The removable nose cover of a carrying vehicle must be lifted level with the deck's other supports, on a frame that is only true to 2 mm. An M8 screw on each side does this: it stands on a frame bar, its axis 13 behind the front face of the cover's 2 mm front sheet, and is turned from above. This part holds the screw's thread and hands its load to that sheet. If a 200 kg box stands with half its weight on the deck's front edge, each screw carries 490 N. Two per vehicle make 120 a year.

It is a small bracket with one thread and one weld. I cut it by laser from 6 mm S235 plate, so that the M8 thread has nearly five turns, and weld its straight edge to the back of the front sheet.

The screw's axis is 11 mm behind that sheet. At the weld 490 N gives 490 x 11 = 5.4 Nm. With a width of 24 the section is 24 x 6²/6 = 144 mm³, so the stress in the lug is 37 MPa. The 2 mm sheet, also S235, is the weaker: half the moment bends it above the weld and half below, and 2.7 Nm on 24 x 2²/6 = 16 mm³ makes 168 MPa. That is under the 235 MPa at which it yields, so the lug needs no rib.

The lug is 20 deep, which leaves 5 mm of metal behind the thread. Its two free corners are rounded to 3. Welding would pull a finished thread out of line, so the thread is cut afterwards.

The model, in build123d:

```python
"""Hood lug. Welded inside the cover's front sheet; its jack screw stands on a frame bar."""

from build123d import *

SHEET = 2
HEAVY = 6
LUG_W = 24
LUG_L = 20
JACK_Y = 13


def span(across, along, radius=0):
    """A rectangle from one limit to the other in both directions."""
    with BuildSketch() as shape:
        with Locations((sum(across) / 2, sum(along) / 2)):
            Rectangle(abs(across[1] - across[0]), abs(along[1] - along[0]))
        if radius:
            fillet(shape.vertices(), radius)
    return shape.sketch


with BuildPart() as lug:
    with BuildSketch() as blank:
        add(span((-LUG_W / 2, LUG_W / 2), (SHEET, SHEET + LUG_L)))
        fillet(blank.vertices().group_by(Axis.Y)[-1], 3)
        with Locations((0, JACK_Y)):
            Circle(8 / 2, mode=Mode.SUBTRACT)
    extrude(amount=HEAVY)

result = lug.part
```
